- Holds a drone's propeller motor in the nose and keeps its cooling air, and rain, out of the wing.
- Datum: the motor's axis; x towards the aircraft's left, y up; z = 0 at the front of the mount, z negative towards the rear.
- Motor: 35 mm across, rear face at z = -17.65, closed in the middle, with four M3 threads at (±9.5, 0) and (0, ±12.5). Its base lets the air out sideways over the rear 5.5 mm. Three 3 mm leads leave at (-9, -9) through a bush with an 8 mm bore, for a 9.5 mm hole.
- Firewall: printed nylon, bore 39.1 mm, front face at z = -1.5.
- Air duct above the bore: 32 mm wide, from z = -10.7 to -17.6.
- Under the bore lies the 15 mm long head of a parachute tang, centred at z = -10.7, its top 19.6 mm from the axis. The mount must keep it from lifting.
- Loads: 0.4 N m, about 20 N forward pull.
- The motor must come out from the front. 200 a year.

Everything here but the holes is round about one axis, so I turn it from 6061 and drill it in a jig. Aluminium also takes heat from the motor's base, which nylon wouldn't.

A 38.8 mm outside fits the firewall's bore and stands 0.2 mm over the tang's head, which can't lift out. The 36.6 mm bore leaves 0.8 mm round the motor, with a 1.1 mm wall. The floor is 2.5 mm thick. The motor's closed base covers its 10 mm middle hole, and the four motor screws fill theirs. The leads don't fill their bush: three of 3 mm leave 50 - 21 = 29 mm² of its 8 mm bore open, over a fifth of the vents' 133 mm², and air and rain would get into the wing there. So once the motor is screwed in, I fill the bush round the leads with neutral-cure silicone, from behind, and let it cure before the cup goes into the firewall. Motor and cup come out of the nose together, and a new motor needs a new filling.

The air leaves through four 6.5 mm vents, 26 degrees apart at the top. They are centred at z = -14.15, beside the motor's open base and under the duct.

A 50 mm flange, 1.5 mm thick, takes four screws from the front at 21.7 mm radius. Torque loads each with 400 / 21.7 / 4 = 4.6 N, and the propeller's pull adds 5 N.

The part in FreeCAD (millimetres):

```python
"""Motor cup. z = 0 at the flange's front. Its floor shuts the wing, so that the motor's air, and rain, leave by the vents."""

import math
import FreeCAD as App
import Part
from FreeCAD import Vector

NOSE = -374
PROP_Y = -402
MOTOR_BACK = -44
MOTOR_HOLES = [(9.5, 0), (-9.5, 0), (0, 12.5), (0, -12.5)]  # 19 x 25 motor cross, M3
CUP_FLANGE, CUP_OD, CUP_ID, CUP_FLOOR = (50, 1.5), 38.8, 36.6, 2.5
CUP_FACE = NOSE - 0.15
CUP_DEPTH = PROP_Y - MOTOR_BACK - CUP_FACE + CUP_FLANGE[1]
CUP_SCREWS = [(21.7 * math.cos(math.radians(a)), 21.7 * math.sin(math.radians(a))) for a in (45, 135, 225, 315)]
LEAD_HOLE = (-9, -9)
LEAD_D = 9.5  # for the leads' bush, which is filled round them with silicone
CUP_VENTS, VENT_D, VENT_Y = (-39, -13, 13, 39), 6.5, -361.5  # degrees from the top


def rounds(places, d, span):
    """Cylinders along z, at places given in x and y."""
    return [Part.makeCylinder(d / 2, span[1] - span[0], Vector(x, y, span[0])) for x, y in places]


def turned(rows):
    """Revolves (radius, place) rows about the z axis."""
    points = [Vector(r, 0, h) for r, h in rows]
    section = Part.Face(Part.makePolygon(points + points[:1]))
    return section.revolve(Vector(0, 0, 0), Vector(0, 0, 1), 360)


VENT_Z = CUP_FACE - CUP_FLANGE[1] - VENT_Y

(flange_d, flange_t), back = CUP_FLANGE, -CUP_DEPTH - CUP_FLOOR
cup = turned([(5, back), (CUP_OD / 2 - 0.5, back), (CUP_OD / 2, back + 0.5), (CUP_OD / 2, -flange_t), (flange_d / 2, -flange_t), (flange_d / 2, -0.5),
              (flange_d / 2 - 0.5, 0),
              (CUP_ID / 2, 0), (CUP_ID / 2, -CUP_DEPTH), (5, -CUP_DEPTH)])
holes = rounds(CUP_SCREWS, 2.4, (-flange_t, 0))
holes += rounds(MOTOR_HOLES, 3.4, (back, -CUP_DEPTH))
holes += rounds([LEAD_HOLE], LEAD_D, (back, -CUP_DEPTH))
for angle in CUP_VENTS:
    outward = App.Rotation(Vector(0, 0, 1), angle).multVec(Vector(0, 1, 0))
    holes.append(Part.makeCylinder(VENT_D / 2, CUP_OD, Vector(0, 0, VENT_Z), outward))
for hole in holes:
    cup = cup.cut(hole)

result = cup.removeSplitter()
Part.show(result)
```
